Folding scissors in a pocketknife need a spring that snaps them open and shut, and the same layer has to offer an eye for a key ring of 0.8 mm wire behind the handle's rear end at x = -48.6. Taking the datum midway between the end posts, y toward the back, the scissors pivot at (40, 0), bear at y = 4.15 with 0.4 mm of preload, lift the spring 0.85 mm and push on a stop at x = 46 with 110 N; their folded lever reaches y = 4.05 and must be kept shut, and they are 2.03 mm thick and must stay free. Fixed pins are a 3.94 mm post at (-40, 0) and 2.94 mm rivets at (5, 7.6), (-13.2, 14.9) and (34, 16), a corkscrew lies above y = 11 from x = -5 to 31, and 100,000 a year are needed for wet use.

I blank it from stainless 420, harden and temper it, and grind it to 2.09 mm, which leaves the scissors 0.06 mm of play.

It is pinned on the rivet at (5, 7.6) and on the rear post. The front arm has its underside at y = 4.15, so the folded lever lies against it and can't open, and its nose is the stop at x = 46. The boss on the rivet stays just below the corkscrew.

A straight tail would be short and stiff at this thickness. Instead it climbs behind the boss, runs along the handle's back and comes down to the post, a longer path that flexes more. Where it passes the rivet at (-13.2, 14.9) it has a 3.8 mm hole, so it can move there.

The key eye grows out of this tail at (-51, 10): a 2.8 mm hole with 2.7 mm of metal round it.

CAD program (OpenSCAD, mm):

```openscad
// Scissor backspring.

$fn = 96;
ARC_STEPS = 16; // at least, in each rounded corner, for the large radii

FRONT_POST = [40, 0];
REAR_POST = [-40, 0];
FULCRUM = [5, 7.6];
REAR_RIVET = [-13.2, 14.9];
POST_HOLE = 4;
RIVET_HOLE = 3;
EYE_R = 3.2;
SHEAR_T = 1;
SIDE_PLAY = 0.06;
RIDE = 0.03; // the band behind the scissors' joint on which the halves bear
SHEAR_SPRING_T = 2 * SHEAR_T + RIDE + SIDE_PLAY;
SEAT = 4.15;
STOP = 6;
PRELOAD = 0.25;
SET = 0.1;
// Holes as [diameter, place]
SPRING_HOLES = [
    [POST_HOLE, [REAR_POST[0], REAR_POST[1] - SET]],
    [RIVET_HOLE, [FULCRUM[0], FULCRUM[1] + SET]]
];
FLEX = 0.8; // room in a spring's hole where it flexes past a rivet
SHEAR_SPRING_HOLES = [
    each SPRING_HOLES,
    [RIVET_HOLE + FLEX, [REAR_RIVET[0], REAR_RIVET[1] + FLEX / 4]]
];
KEY_EYE = [-51, 10];
KEY_HOLE = 2.8;
eps = 0.1;

// Corners [x, y, radius] turned about a point.
function turned(angle, corners, about = [0, 0]) =
    let (c = cos(angle), s = sin(angle))
    [for (p = corners)
        let (dx = p[0] - about[0], dy = p[1] - about[1])
        [about[0] + dx * c - dy * s, about[1] + dx * s + dy * c, p[2]]];

function xy(p) = [p[0], p[1]];
function unit(v) = v / norm(v);

// Points of the arc that rounds a corner, from the side of the corner before it to that of the one after.
function rounded(before, corner, after) =
    let (
        radius = corner[2],
        u = unit(xy(before) - xy(corner)),
        v = unit(xy(after) - xy(corner)),
        half = acos(u * v) / 2,
        reach = radius * cos(half) / sin(half), // from the corner to the ends of its arc
        centre = xy(corner) + unit(u + v) * radius / sin(half),
        start = xy(corner) + u * reach - centre,
        from = atan2(start[1], start[0]),
        sweep = sign(cross(-u, v)) * (180 - 2 * half),
        steps = max(ARC_STEPS, ceil($fn * abs(sweep) / 360))
    )
    [for (i = [0 : steps])
        let (a = from + sweep * i / steps)
        centre + radius * [cos(a), sin(a)]];

// A closed line through corners [x, y, radius]; those of radius 0 are sharp.
function contour(corners) =
    let (n = len(corners))
    [for (i = [0 : n - 1])
        each (corners[i][2] == 0
            ? [xy(corners[i])]
            : rounded(corners[(i + n - 1) % n], corners[i], corners[(i + 1) % n]))];

// A flat piece about z = 0; holes gives the diameter and place of each.
module plate(outline, thickness, holes) {
    difference() {
        linear_extrude(height = thickness, center = true)
            polygon(outline);
        for (hole = holes)
            translate(hole[1])
                cylinder(d = hole[0], h = thickness + 2 * eps, center = true);
    }
}

// Corners of a spring's arm, bent about its root to where they lie when free: its preload at x is drawn into the tang.
function sprung(x, preload, corners, root = FULCRUM) =
    turned(preload / (x - root[0]) * 180 / PI, corners, about = root);

// Underside and nose of the arm that bears on an end tool's tang, then its back.
function arm(post, back, root = FULCRUM) =
    let (
        way = post[0] > 0 ? 1 : -1,
        nose = post[0] + way * STOP
    )
    sprung(post[0] + way * SEAT / 2, -PRELOAD, [
        [post[0] - way * 14, SEAT, 0],
        [nose, SEAT, 0.3],
        [nose, 7, 1],
        each back
    ], root = root);

BOSS_TOP = FULCRUM[1] + EYE_R;
BOSS = [[FULCRUM[0] + 6, 10.1, 10], [FULCRUM[0], BOSS_TOP + SET, 2], [FULCRUM[0] - 6, 10.1, 10]];
TAIL_EYE = [[-44.2, -4.2, 4.1], [-35.8, -4.2, 4.1]]; // round the rear post
HEAD = [[48, 10.5, 1], [46.5, 15.8, 1.5], [42, 17.8, 15]]; // fills the handle's front corner
HEAD_X = 36.6; // clears the front rivet
TALL_HEAD = [[39.5, 7, 1.5], [39.5, 10.5, 1.5], each HEAD, [HEAD_X, 18.9, 0.8]]; // the slot above the nose, then the head
BACK = [-28, 19.9, 50]; // fills the handle's back

// Its tail runs round the handle's back to the rear post, and carries the key eye
x = REAR_RIVET[0];
key_x = KEY_EYE[0];
key_y = KEY_EYE[1];
key_r = KEY_HOLE / 2 + 2.7;
key_eye = [
    [-45, key_y + key_r, 8],
    [key_x - key_r, key_y + key_r, 4],
    [key_x - key_r, key_y - key_r, 4],
    [-44.2, key_y - key_r, 2]
];
inside = [
    [-35.8, 3, 3],
    [-41, 4.5, 1.5],
    [-41, 12, 2.5],
    [-28, 16.2, 30],
    [x - 3.8, 15.8, 3],
    [x - 3.8, SEAT, 8]
];
outline = contour([
    [FULCRUM[0], SEAT, 0],
    each arm(FRONT_POST, [each TALL_HEAD, [HEAD_X, 7.3, 3]]),
    each BOSS,
    [x + 3.8, 9.4, 3],
    [x + 3.8, 19.6, 4],
    BACK,
    each key_eye,
    each TAIL_EYE,
    each inside
]);

plate(outline, SHEAR_SPRING_T, [each SHEAR_SPRING_HOLES, [KEY_HOLE, KEY_EYE]]);
```
